The kiosk's waste water collects in a loose 10-litre canister on the floor sheet. When staff roll the kiosk, the canister must not slide or fall over, yet they must be able to pull it out to the front by hand.

Take the centre of the canister's base as datum. It is 100 mm wide, 340 mm deep and 300 mm high, with upright corners of 12 mm radius. The floor is flat 2 mm steel. A condensing unit stands 56 mm to the left of the datum, so only 6 mm is free on that side.

Full, the canister weighs about 10 kg; allow 100 N sideways or to the rear for a bump. To the front, the kiosk's closed door stops it after about 105 mm. The place may get wet. We need 200 a year.

The canister needs a stop behind and at both sides, and a low one in front that staff can lift it over. One piece of 2 mm steel sheet makes all four: laser-cut, bent three times, welded to the floor and powder-coated with it against splashes.

- **Fit:** the inside is 102 mm wide, which leaves 1 mm each side. The outside stands 53 mm from the centre, 3 mm clear of the condensing unit.
- **Height 60 mm:** with 2 mm of total play from side to side, the canister can lean only about 2 / 60 rad, or 2°, before the fence holds it. To the rear, 4 mm of play let it lean 4°.
- **Wings 90 mm long:** they overlap the rear 87 mm of the canister's sides and leave the rest free to grip.
- **Front stop 15 mm high:** with the wings alone, a hard bump could carry the canister 105 mm forward to the door, where it would end 18 mm clear of them. So the right wing runs on along the floor, 15 mm high, and turns across the front with its inner face 173 mm from the datum. That leaves 4 mm of play from front to rear. Staff lift the front of the full canister over the stop with about 50 N; its rear face then leans back 60 x 15 / 340 = 2.6 mm at the top of the fence, which the play allows. A forward bump of 100 N at half the canister's height turns it with 15 N m, and its weight holds it down with 98 N x 0.17 m = 17 N m, so it doesn't tip over the stop.
- **Bends of 2 mm inner radius** stay clear of the canister's 12 mm corners.

The model, in build123d:

```python
"""Tank fence."""

from build123d import *

Z = Vector(0, 0, 1)
PLATE = 2
TANK = (100, 340, 300)


def bent(points, t, r=None):
    """The section of a sheet that lies to the left of a line through points, with bends of inner radius r."""
    r, line = r or t, [Vector(p) for p in points]
    lefts = [Z.cross(b - a).normalized() for a, b in zip(line, line[1:])]
    other = [p + (a + b) * t / (1 + a.dot(b)) for p, a, b in zip(line, lefts[:1] + lefts, lefts + lefts[-1:])]
    with BuildSketch() as section:
        Polygon(*line, *other[::-1], align=None)
        for p, q, a, b in zip(line[1:], other[1:], lefts, lefts[1:]):
            outer, inner = (p, q) if a.cross(b).Z > 0 else (q, p)
            fillet(section.vertices().sort_by_distance(outer)[0], r + t)
            fillet(section.vertices().sort_by_distance(inner)[0], r)
    return section.sketch


def along_z(section, start, end, mode=Mode.ADD):
    extrude(Plane.XY.offset(start) * section, end - start, dir=Z, mode=mode)


w, h = TANK[0] / 2 + 3, TANK[1] / 2 + 3
with BuildPart() as fence:
    along_z(bent([(w, h - 90), (w, h), (-w, h), (-w, h - 90)], PLATE), 0, 60)
    along_z(bent([(-w, -h - PLATE), (w, -h - PLATE), (w, h - 90)], PLATE), 0, 15)  # the right wing runs on, low enough to lift the canister over

result = fence.part
```
